A bathroom cabinet has one fixed front panel that looks like a drawer. People will tug at its pull, which is midway between the ends and 61 above the datum below, so allow 100 N. The panel and the walls are MDF. It is held at its two ends, and you are designing the piece that joins one end to the upright wall beside it.

Datum: the corner between the panel's rear face and the wall, midway up the screw holes. The wall has pilots for 4 x 30 screws, 15 behind the panel and 64 above and below the datum; only 12 may enter it. The panel has pilots for 4 x 45 screws, 9 from the wall and 32 above and below; only 15 may enter it. You have 39 behind the panel, 60 sideways from the wall, and 220 of height. The place is hidden and damp. We use 4,000 a year.

Screws run through this piece in two directions, so it needs dense wood. I use a plain beech bar, crosscut from planed stock with the grain along its length, and left unpainted because nobody sees it.

The screws settle the section. A 30 mm screw that enters the wall by 12 has to pass through 18. A 45 mm screw that enters the panel by 15 has to pass through 30. The bar is therefore 18 x 30, and both rows of screws run through its middle.

They would collide at the same height, but the given pilots keep them 32 apart. A length of 190 leaves 31 mm of wood beyond the outer screws, so the ends don't split.

A 100 N tug is 50 N per cleat, or 25 N per screw if it came level with their middle. The pull is 61 higher, so the upper screws take more: up to 25 + 50 x 61 / 64 = 73 N straight out of the panel, and 25 + 50 x 61 / 128 = 49 N sideways in the wall. A 4 mm screw 15 deep in the face of sound MDF holds several hundred newtons, so that is still light work. All four holes are countersunk and bored in a jig.

The model, in OpenSCAD:

```openscad
/*
Cleat. The origin is the middle of the bar, 9 from the wall (towards -X) and 15 behind the panel (towards -Y); Z runs up.

This is the cleat at the panel's left end, seen from the front; the one at the right end is the same piece turned end for end.
*/

$fn = 96;

BOARD = 18;
MEDIUM = [4, 30];
LONG = [4, 45];
CLEAT_W = 30;
CLEAT_L = 190;
CLEAT_WALL_PITCH = 128;
CLEAT_FRONT_PITCH = 64;
eps = 0.01;

function pair(middle, spacing) = [middle - spacing / 2, middle + spacing / 2];

IN_CLEAT_WALL = [for (z = pair(0, CLEAT_WALL_PITCH)) [0, z]];
IN_CLEAT_FRONT = [for (z = pair(0, CLEAT_FRONT_PITCH)) [0, z]];

// Clearance hole with a 90 degree countersink, down from z = 0; screw is [diameter, length].
module screw_hole(screw) {
    head_r = screw[0];
    translate([0, 0, -screw[1]])
        cylinder(h = screw[1] + eps, d = screw[0] + 0.5);
    translate([0, 0, -head_r])
        cylinder(h = head_r + eps, r1 = 0, r2 = head_r + eps);
}

module cleat() {
    difference() {
        cube([BOARD, CLEAT_W, CLEAT_L], center = true);

        for (p = IN_CLEAT_WALL)
            translate([BOARD / 2, p[0], p[1]])
                rotate([0, 90, 0])
                    screw_hole(MEDIUM);

        for (p = IN_CLEAT_FRONT)
            translate([p[0], CLEAT_W / 2, p[1]])
                rotate([-90, 0, 0])
                    screw_hole(LONG);
    }
}

cleat();
```
